Design the air chamber for a 40 mm speaker, 17 mm deep with a 36 mm cone, that fires through the robot's back wall. It needs about 40 cm³ of air behind the cone, airtight.

Datum: the back wall's inner face and the speaker's axis.

- Two bosses, 4.6 mm across and 4.7 mm high, stand 31 mm left and right, for 2.2 × 6.5 mm screws.
- Four rubber pads, 6 mm across and 4 mm long with a 2.2 mm bore, sit in cups 27.5 mm to the sides and 10.5 mm up and down. They want 0.5 mm of squeeze.
- A foam ring, 48 mm outside, 39 mm inside and 5 mm thick, seals to the wall at about a third of squeeze.
- A circuit board begins 25.5 mm below the axis.
- The chamber may reach 35 mm from the wall. A separate lid will close its front, joined airtight.

20,000 a year.

Pads and foam both want a gap of 3.5 mm, so the baffle stands that far from the wall.

The box is moulded in ABS, which welds well to a lid of the same plastic. It is 30 mm deep. Below, it follows a 24.2 mm radius and clears the circuit board; above, two lobes widen it to 57 mm, where there is room. That gives about 1,870 mm² × 28 mm = 52 cm³, or some 42 cm³ with the speaker in.

The walls taper from 2.3 mm at the baffle to 1.6 mm at the open rim, because both faces need draft. The speaker drops into a seat 40.3 mm wide and 0.6 mm deep, which centres it for bonding.

A 2 mm flange carries two ears and four pegs. Each ear drops 1.2 mm over its boss, so the box finds its place before the screws go in. The pegs are 2.6 mm thick and hold the pads by their tight bores.

The part in build123d (millimetres):

```python
"""Speaker box.

The origin is on the speaker's axis, in the baffle's face toward the back wall, 3.5 mm off that wall; z runs away from the wall, y up.
"""

from math import acos, atan2, degrees, radians, tan
from build123d import *

WALL = 2.3
INNER_WALL = 2.0
DRAFT = 0.7
SLOPE = tan(radians(DRAFT))
PLAY = 0.15
SCREW_HOLE = 2.5
BOSS_D = 4.6
BOSS_H = 4.7
DEPTH = 67
BACK_Y = DEPTH - WALL
SPEAKER_D = 40
CONE_D = 36
BOX_R = 24.2
LOBE_X = 16.5
LOBE_R = 12
BOX_Y = 61.2
BOX_H = 30
BOX_WALL = 2.3
SPEAKER_SEAT = 0.6
WING_X, WING_H, BOX_EAR_D, PEG_X, PEG_V, PEG_D, PEG_H = 31, 28, 8, 27.5, 10.5, 2.6, 1.8
UP = (Align.CENTER, Align.CENTER, Align.MIN)
DOWN = (Align.CENTER, Align.CENTER, Align.MAX)
SIDES = (1, -1)
BOSS_SINK = BOSS_H - (BACK_Y - BOX_Y)  # of a boss into the speaker box's ear
LOBE = Vector(LOBE_X, BOX_R - LOBE_R)
PEGS = [(s * PEG_X, t * PEG_V) for s in SIDES for t in SIDES]


def peg(d, height):
    """A drafted peg that hangs under z = 0, where it has this diameter."""
    with BuildPart() as solid:
        Cone(d / 2 + height * SLOPE, d / 2, height, align=DOWN)
    return solid.part


def box_section(inside, z=0):
    """The chamber's outline, so far inside its skin: round below, where the port board stands, with two lobes above."""
    tangent = degrees(atan2(LOBE.Y, LOBE.X) - acos(LOBE.Y / LOBE.length))
    with BuildSketch(Plane.XY.offset(z)) as section:
        with BuildLine():
            low, high = CenterArc((0, 0), BOX_R - inside, -180 - tangent, 180 + 2 * tangent), CenterArc(LOBE, LOBE_R - inside, tangent, 90 - tangent)
            mirror([high, Line(low @ 1, high @ 0)], about=Plane.YZ)
            Line(high @ 1, (-LOBE_X, BOX_R - inside))
        make_face()
    return section.sketch


def boss_seats():
    """Each ear of the speaker box drops over a boss of the shell."""
    with BuildPart() as seats:
        with GridLocations(2 * WING_X, 0, 2, 1):
            Cone(BOSS_D / 2 + 0.4, BOSS_D / 2 + PLAY, BOSS_SINK, align=UP)
    return seats.part


with BuildPart() as box:
    extrude(box_section(0), BOX_H, dir=(0, 0, 1), taper=DRAFT)
    with BuildSketch():
        RectangleRounded(2 * WING_X, WING_H, 3)
    extrude(amount=INNER_WALL)
    with Locations(*[(s * WING_X, 0, BOSS_SINK + INNER_WALL) for s in SIDES]):
        add(peg(BOX_EAR_D, BOSS_SINK + INNER_WALL))
        Hole(SCREW_HOLE / 2)
    add(boss_seats(), mode=Mode.SUBTRACT)
    extrude(box_section(BOX_WALL - BOX_H * SLOPE, BOX_H), BOX_H - INNER_WALL, dir=(0, 0, -1), taper=DRAFT, mode=Mode.SUBTRACT)
    with Locations((0, 0, INNER_WALL)):
        Cylinder(SPEAKER_D / 2 + PLAY, SPEAKER_SEAT, align=DOWN, mode=Mode.SUBTRACT)
    Cylinder(CONE_D / 2, INNER_WALL, align=UP, mode=Mode.SUBTRACT)
    with Locations(*PEGS):
        Cylinder(PEG_D / 2, PEG_H, align=DOWN)
    chamfer(box.edges().group_by(Axis.Z)[0], 0.3)

result = box.part
```
